This closes the lower end of a gripper's air cylinder and ends the piston's stroke. Heights are from the body's base face, upward.

- Cylinder: 30 mm wide up to 3.9, then narrowing at 30° to a 29.3 mm sealing bore.
- A bore circlip holds the part from below; its upper face is at 3.3. The circlip's lugs reach in to a radius of 10.9 mm.
- Nothing may stand below the base face, which bolts to a flat plate.
- The piston must stop at 7.8. Its face has an 8 mm recess in the middle.
- Air enters from the side between 6.9 and 8.9, and must reach the whole piston face.
- O-ring: 26.5 x 1.5 mm, below the air inlet.
- Loads: 540 N of air pressure at 8 bar; 453 N as the piston lands.
- Removable on site for a seal change. 300 a year.

The loads are small, so this is a turned disc of 6061-T6, anodised.

A rim 29.9 mm wide and 0.5 mm thick is caught between the circlip and the cylinder's taper, which locates the cap both ways without screws. Above it the cap is 29.22 mm, close in the 29.3 mm bore. The O-ring groove is 26.8 mm across and 2 mm wide, leaving 1.25 mm for the 1.5 mm cord, or 17% squeeze. It lies between heights 4.4 and 6.4, clear below the air inlet.

The disc is 4 mm thick and carries a boss 16 mm wide and 0.5 mm high. The piston lands on it at 3.3 + 4.5 = 7.8 mm, and air gets under the piston all round.

A seal grips too well for the cap to drop out. So a hub on the underside has a blind M3 thread, and a screw pulls the cap. The hub is 8 mm wide and ends 0.8 mm inside the base face.

CAD program (build123d, mm):

```python
"""Base cap. z = 0 is the rim's underside, on the circlip, 3.3 above the body's base face."""

import math
from build123d import *

EDGE = 0.3
DRILL_POINT = 118
TAP_DRILL = {3: 2.5, 4: 3.3, 5: 4.2}
TAP_ROOM = 1.5  # drilled depth under a thread
LEAD_ANGLE = 30  # lead-ins that a seal or a press fit passes
MOUTH_D = 30
SEAT_D = 29.3
CAP_D, CAP_T, CAP_BOSS_D, CAP_BOSS_H = SEAT_D - 0.08, 4, 16, 0.5  # the boss ends the closing stroke
CAP_RIM_D, CAP_RIM_T = MOUTH_D - 0.1, 0.5  # lies between the circlip and the seat's lead-in
CAP_GROOVE_D, CAP_GROOVE_W, CAP_LAND = 26.8, 2, 1.1
CAP_HUB_D, CAP_HUB_H, PULLER, PULLER_DEPTH = 8, 2.5, 3, 3.5  # an M3 screw pulls the cap for a seal change
UPRIGHT = (Align.CENTER, Align.CENTER, Align.MIN)


def tan(degrees):
    return math.tan(math.radians(degrees))


def lead(d0, d1):
    """Length of the lead-in between two diameters."""
    return abs(d1 - d0) / 2 / tan(LEAD_ANGLE)


def hole(*steps, mouth=EDGE, point=False):
    """What a hole takes away, down from z = 0: steps (diameter, depth), a chamfered mouth, and the drill's point."""
    profile, top = [(0, 0), (steps[0][0] / 2 + mouth, 0)], mouth
    for d, depth in steps:
        profile += [(d / 2, -top), (d / 2, -depth)]
        top = depth
    profile.append((0, -top - point * steps[-1][0] / 2 / tan(DRILL_POINT / 2)))
    with BuildPart(mode=Mode.PRIVATE) as tool:
        with BuildSketch(Plane.XZ) as section:
            Polygon(*dict.fromkeys(profile), align=None)
        revolve(section.sketch, Axis.Z)
    return tool.part


def tapped(d, depth, point=True):
    """A blind tapped hole with its tap drill."""
    return hole((d, depth), (TAP_DRILL[d], depth + TAP_ROOM), point=point)


def base(x, y):
    return Location((x, y, 0), (180, 0, 0))


def rims(part, radius):
    """The circular edges of that radius."""
    return part.edges().filter_by(GeomType.CIRCLE).filter_by(lambda edge: abs(edge.radius - radius) < 1e-4)


with BuildPart() as cap:
    with BuildSketch(Plane.XZ):
        Polygon(
            (0, 0), (CAP_RIM_D / 2, 0), (CAP_RIM_D / 2, CAP_RIM_T), (CAP_D / 2, CAP_RIM_T + lead(CAP_RIM_D, CAP_D)),
            (CAP_D / 2, CAP_T - EDGE), (CAP_D / 2 - EDGE, CAP_T), (0, CAP_T), align=None)
    revolve(axis=Axis.Z)
    # The piston lands on the boss, and air gets under it all round
    Cylinder(CAP_BOSS_D / 2, CAP_T + CAP_BOSS_H, align=UPRIGHT)
    with BuildSketch(Plane.XZ):
        with Locations((CAP_GROOVE_D / 2, CAP_LAND)):
            Rectangle(CAP_D, CAP_GROOVE_W, align=Align.MIN)
    revolve(axis=Axis.Z, mode=Mode.SUBTRACT)
    # Hub with a blind thread to pull it by
    with Locations((0, 0, -CAP_HUB_H)):
        Cylinder(CAP_HUB_D / 2, CAP_HUB_H, align=UPRIGHT)
    chamfer(rims(cap, CAP_HUB_D / 2).sort_by(Axis.Z)[0], EDGE)
    with Locations(Pos(0, 0, -CAP_HUB_H) * base(0, 0)):
        add(tapped(PULLER, PULLER_DEPTH), mode=Mode.SUBTRACT)

result = cap.part
```
